This shaft drives the roller that pulls carrier tape through a taping machine. The roller overhangs, so that tape can be threaded from the front. Positions run forward from the cabinet's face.

- Two 6002 bearings (15 x 32 x 9 mm) lie at -18 to -9 and 55 to 64 mm. The shaft must hold both inner rings endways.
- Roller core: 15 mm bore, 131 mm long, rear end at 70 mm, set screw at 77.5 mm. It comes off forward for service.
- Motor coupling: clamp bore 15 mm, 20 mm deep, opening at -22 mm.

With the widest tape, two pinch wheels press the roller upward with 111 N each, at 107 and 176 mm. The tape pulls at right angles to that with 96 N, midway between them. The torque is 2.9 N m in use and 4.8 N m at most, at 48 rpm. The front bearing is pressed on from the rear. Indoor use, 200 shafts a year.

Bending at the front bearing decides the size. The wheels give 111 × (47 + 116) = 18 N m and the tape's pull 96 × 82 = 8 N m across it, together about 20 N m. On 15 mm that is 32 × 20,000 / (π × 15³) = 60 MPa, which C45 carries easily.

The shaft is turned against the tailstock, with both bearing seats in one cut so that they run true to each other. Only the seats have the full 15 mm. Between them the shaft is 14.6 mm thick, so the front bearing, once past the rear seat, slides freely until it reaches its own. Both ends are 14.97 mm, a slip fit for coupling and roller.

A 20 mm collar from 64 to 70 mm stops the front inner ring on one side and the roller core on the other. A circlip groove behind the rear bearing holds that ring.

The front end stops at 175 mm and supports 105 mm of the core. A flat from 72 to 83 mm takes the core's set screw.

CAD program (CadQuery, mm):

```python
"""Feed shaft. z runs forward from the cabinet's face. Only the two bearing seats have the full size."""

import cadquery as cq

HOUSING_NOSE_Y = -64
HOUSING_BACK_Y = 18
CORE_Y = -70
FEED_SHAFT_D = 15
FEED_COLLAR_D = 20
CIRCLIP_GROOVE_D = 14.3  # DIN 471
COUPLING_Y = 22
WAIST = (0.2, 1)

BEARINGS = {"6002": (15, 20.4, 32, 9), "6001": (12, 17.1, 28, 8), "625": (5, 8.5, 16, 5)}  # bore, inner ring, outside, width

groove, width, slip = -HOUSING_BACK_Y, BEARINGS["6002"][3], FEED_SHAFT_D - 0.03
start, end, edge = -COUPLING_Y - 18, 175, 0.5
r, (depth, run_out) = FEED_SHAFT_D / 2, WAIST
waist_start, waist_end = groove + width + 1, -HOUSING_NOSE_Y - width - 1

# Half section (r, z), with both ends chamfered
section = [
    (0, start),
    (slip / 2 - edge, start),
    (slip / 2, start + edge),
    (slip / 2, groove - 1.1),
    (CIRCLIP_GROOVE_D / 2, groove - 1.1),
    (CIRCLIP_GROOVE_D / 2, groove),
    (r, groove),
    # A shaft is turned a little thinner between its bearing seats.
    (r, waist_start),
    (r - depth, waist_start + run_out),
    (r - depth, waist_end - run_out),
    (r, waist_end),
    (r, -HOUSING_NOSE_Y),
    (FEED_COLLAR_D / 2, -HOUSING_NOSE_Y),
    (FEED_COLLAR_D / 2, -CORE_Y),
    (slip / 2, -CORE_Y),
    (slip / 2, end - edge),
    (slip / 2 - edge, end),
    (0, end),
]
shaft = cq.Workplane("XZ").polyline(section).close().revolve(360, (0, 0, 0), (0, 1, 0))

# A flat for a set screw or spanner, 7 from the axis.
flat = (
    cq.Workplane("XY", origin=(0, 7, 2 - CORE_Y))
    .box(30, 10, 11, centered=(True, False, False))
)

result = shaft.cut(flat)
```
